Please design the cooler for the vision processor in a drone's nose. The processor gives off 8 W. All positions are from its centre. Its top is 2.2 mm above the board and carries a soft thermal pad, 21 mm square and 1 mm thick. Spacers hold the cooler 3 mm above the board, at four screws of 2.9 mm at 16 mm fore and aft and 26 mm to each side. A 40 mm square fan, 10 mm thick, sits on top, with holes on a 32 mm square for M3 x 16 screws. Plugs surround the processor, so stay within 44 mm fore and aft and 62 mm across. The board screws must be reachable with the fan fitted. 20,000 a year.

8 W under a fan calls for fins, and fins of one section all along are cheapest as an extrusion. I saw 6063-T6 to 40 mm lengths, to match the fan, then drill and tap.

The base is 60 mm wide and 2.5 mm thick. With a 3 mm gap over a 2.2 mm processor, it squeezes the 1 mm pad by 0.2 mm. Four thin fins taper from 1.8 mm at the root to 1.4 at the tip and stand to 20 mm overall. The narrowest gap is 3.5 mm at 17.5 mm depth, a ratio of five, which an extrusion die can bear.

Two fins at 16 mm each side are 6 mm thick at their tips, so they take the fan's M3 threads, 7.5 mm deep, without extra posts. Outside them the base is bare, and the four 3.2 mm board holes have their centres 6 mm outside the fan's edge. The fin flanks add up to 12 x 17.5 x 40 = 8,400 mm²; the temperature rise is to be tested.

CAD program (CadQuery, mm):

```python
"""Heat sink. The origin is the middle of its underside, over the processor's centre and 3 mm above the board; x points forward, z up.
Only CORE_X and CORE_SCREWS are measured from the drone's own origin."""

import cadquery as cq


def pairs(*points):
    """Each place on the left and on the right."""
    return [(x, side * y) for x, y in points for side in (1, -1)]


CORE_X = 86
CORE_SCREWS = pairs((70, 26), (102, 26))
SINK_BASE = 2.5
SINK_H = 20
FAN_PITCH = 32
PITCH = 0.5


def tapped(size, depth):
    """A tapped hole's space, going down from the origin, with the drill's tip below the thread."""
    r, deep = (size - PITCH) / 2, depth + 4.5 * PITCH
    return (
        cq.Workplane("XZ")
        .polyline([(0, 0), (size / 2, 0), (size / 2, -depth), (r, -depth), (r, 0.6 * r - deep), (0, -deep)])
        .close()
        .revolve(360, (0, 0), (0, 1))
    )


SINK_L = 40


def sink_section():
    """Fins that thin toward their tips; the two thick ones take the fan's screws"""
    fins = [(-FAN_PITCH / 2, 3), *[(y, 0.7) for y in (-8.4, -2.8, 2.8, 8.4)], (FAN_PITCH / 2, 3)]
    comb = [p for y, half in fins for p in ((y - half - 0.2, SINK_BASE), (y - half, SINK_H), (y + half, SINK_H), (y + half + 0.2, SINK_BASE))]
    return [(-30, 0), (-30, SINK_BASE), *comb, (30, SINK_BASE), (30, 0)]


sink = cq.Workplane("YZ").polyline(sink_section()).close().extrude(SINK_L / 2, both=True)

core_holes = (
    cq.Workplane("XY")
    .pushPoints([(x - CORE_X, y) for x, y in CORE_SCREWS])
    .circle(3.2 / 2)
    .extrude(SINK_BASE)
)
sink = sink.cut(core_holes)

fan_hole = tapped(3, 7.5).val()
for x, y in pairs((FAN_PITCH / 2, FAN_PITCH / 2), (-FAN_PITCH / 2, FAN_PITCH / 2)):
    sink = sink.cut(cq.Workplane(obj=fan_hole.translate(cq.Vector(x, y, SINK_H))))

result = sink
```
